Weld spatter and grinding dust fall on a robot's floor rail, and this cover keeps them off the guide on one side of a wall and the rack on the other. It sits on top of the 25 mm wall. Take the wall's top and outer face as datum. Outside, the guide's running blocks come to 22 mm below the top, and the carriage's legs pass 54 mm out. Inside, the rack reaches 59.6 mm in, the pinion's teeth beside it stand no higher than 27 below the top, and a pinion guard passes 63.6 mm in; from 12 above the top upward, it reaches out over the cover. M6 threads lie 12.5 mm in from the outer face, in pairs 800 apart, and the pairs repeat every 1,102.5 mm along the bed. Nobody should stand on it, but somebody will lean on it. 1,200 a year, the same piece for both walls.

A fixed roof with two short lips does the job, since the carriage reaches round it. I laser-cut 2 mm DC01 sheet, bend it twice and paint it. Steel stands spatter, and bending needs no tool of its own.

The neighbours leave little room. The roof reaches 50 out, 4 short of the legs, and 61 in, which covers the rack's teeth and clears the pinion guard by 2.6. Both lips end 19 below the wall's top, 3 above the running blocks and 8 above the pinion.

Each cover is 1,101.5 long, so a 1 mm gap is left at every joint. Two 6.6 holes take the M6 screws. Because the section is the same on both walls, one piece serves all places. The cut edges are broken on the flat blank, where they are easy to reach.

CAD program (CadQuery, mm):

```python
"""Guide cover. It roofs the guide outside the wall and the rack inside.

z = 0 is the wall's top. y runs outward from the bed's middle, so the wall's outer face lies at y = 400.
"""

import cadquery as cq

CLEAR = {3: 3.4, 4: 4.5, 5: 5.5, 6: 6.6, 8: 9, 10: 11, 12: 13.5, 16: 17.5}  # ISO 273 medium
SHEET_EDGE = 0.3


def pair(half, middle=0):
    return [middle - half, middle + half]


SECTION_L = 2205
BED_HALF = 400
WALL_T = 25
COVER_T, COVER_IN, COVER_OUT, COVER_LIP = 2, 339, 450, 20
COVER_L, COVER_SCREW_X = SECTION_L / 2, pair(400)


def block(y0, y1, top, radius):
    """A block along x from the lips' ends up to top, with both upper edges rounded."""
    bottom = 1 - COVER_LIP
    return (
        cq.Workplane("YZ")
        .moveTo(y0, bottom)
        .rect(y1 - y0, top - bottom, centered=False)
        .extrude((COVER_L - 1) / 2, both=True)
        .edges("|X and >Z")
        .fillet(radius)
    )


def deburred(strip):
    """Both sides of a folded strip's blank, before it is bent."""
    return (
        strip.faces("|X or <Z")
        .edges()
        .filter(lambda e: e.Length() > COVER_T + 0.1)
        .chamfer(SHEET_EDGE)
    )


cover = block(COVER_IN, COVER_OUT, COVER_T, 2 * COVER_T).cut(
    block(COVER_IN + COVER_T, COVER_OUT - COVER_T, 0, COVER_T)
)
cover = deburred(cover)

screws = (
    cq.Workplane("XY")
    .pushPoints([(x, BED_HALF - WALL_T / 2) for x in COVER_SCREW_X])
    .circle(CLEAR[6] / 2)
    .extrude(COVER_T)
)

result = cover.cut(screws)
```
